At the top of a twin-tube shock absorber this piece centres a 12 mm rod, closes the pressure tube and carries the seals. From the pressure tube's end face as zero, that tube is 27 mm outside with a 25.2 mm bore 5 mm deep, and a closing cap lies across at 16 mm inside a shell bored to 35 mm; the piece takes a 12 x 14 x 8 mm bush, a 12 x 22 x 7 mm rod seal and a 30 x 2.5 mm O-ring against the shell. A rebound buffer strikes it from below with 3 kN, the cap clamps it down with 5 kN, to which a bump adds 2.5 kN, and oil creeping through the bush must reach the reservoir around the pressure tube without loading the rod seal; 30,000 a year.

So many concentric steps would make a slow turned part. Pressed and sintered steel gives them in one stroke, provided that every step opens upward or downward.

The guide is 20 mm high. A 25.25 mm spigot, 4 mm long, presses into the tube, and a 34.9 mm rim centres the guide in the shell. The O-ring sits on a 31 mm land that is open at the top, where the cap closes it, so the press tool meets no undercut. The gap of 2 mm squeezes the 2.5 mm cord by about a fifth.

The seal stands in a 22 mm pocket, 7 mm deep. Below it a 4 mm high chamber collects the oil that passes the bush, and one 2 mm cross hole drains it to the reservoir. That hole has to be drilled after sintering. The waist is 28.5 mm, which leaves the hole's mouth free. The fits for bush and spigot are sized, and the pores are sealed against the oil.

The model, in CadQuery:

```python
"""Rod guide. z = 0 is the lower end of the spigot, so the pressure tube's end face lies at z = 4 and the closing cap at z = 20."""

import cadquery as cq

PLAY = 0.1  # on the diameter, where one piece slips over another
TIGHT = 0.05  # on the diameter, in a press fit
LEAD, LEAD_L = 0.4, 0.7  # lead-ins for bush, spigot and rod seal
MOUTH_D = 35
END_BORE = 25.2
GUIDE_H, GUIDE_SPIGOT_H, GUIDE_WAIST_D, GUIDE_RIM_H = 20, 4, 28.5, 7
CHAMBER_D, CHAMBER_H, CHAMBER_DRAFT, DRAIN_D = 19, 4, 0.4, 2  # room under the seal and its drain to the reservoir
BUSH_D = 14
GLAND_D = 31
GLAND_H = 3.3
SEAL_D = 22
SEAL_H = 7
GUIDE_FLOOR = GUIDE_H - SEAL_H - CHAMBER_H
DRAIN_Z = GUIDE_FLOOR + CHAMBER_H / 2

spigot, waist, rim, ledge = (END_BORE + TIGHT) / 2, GUIDE_WAIST_D / 2, (MOUTH_D - PLAY) / 2, GUIDE_H - SEAL_H
guide = (
    cq.Workplane("XZ")
    .polyline([
        (BUSH_D / 2, LEAD_L), (BUSH_D / 2 + LEAD, 0), (spigot - LEAD, 0), (spigot, LEAD_L), (spigot, GUIDE_SPIGOT_H),
        (waist, GUIDE_SPIGOT_H), (waist, GUIDE_H - GUIDE_RIM_H),
        (rim, GUIDE_H - GUIDE_RIM_H), (rim, GUIDE_H - GLAND_H), (GLAND_D / 2, GUIDE_H - GLAND_H), (GLAND_D / 2, GUIDE_H),
        (SEAL_D / 2 + LEAD, GUIDE_H), (SEAL_D / 2, GUIDE_H - LEAD_L), (SEAL_D / 2, ledge),
        (CHAMBER_D / 2, ledge), (CHAMBER_D / 2 - CHAMBER_DRAFT, GUIDE_FLOOR), (BUSH_D / 2, GUIDE_FLOOR),
    ])
    .close()
    .revolve(360, (0, 0, 0), (0, 1, 0))
)
drain = cq.Workplane("YZ").center(0, DRAIN_Z).circle(DRAIN_D / 2).extrude(rim)

result = guide.cut(drain)
```
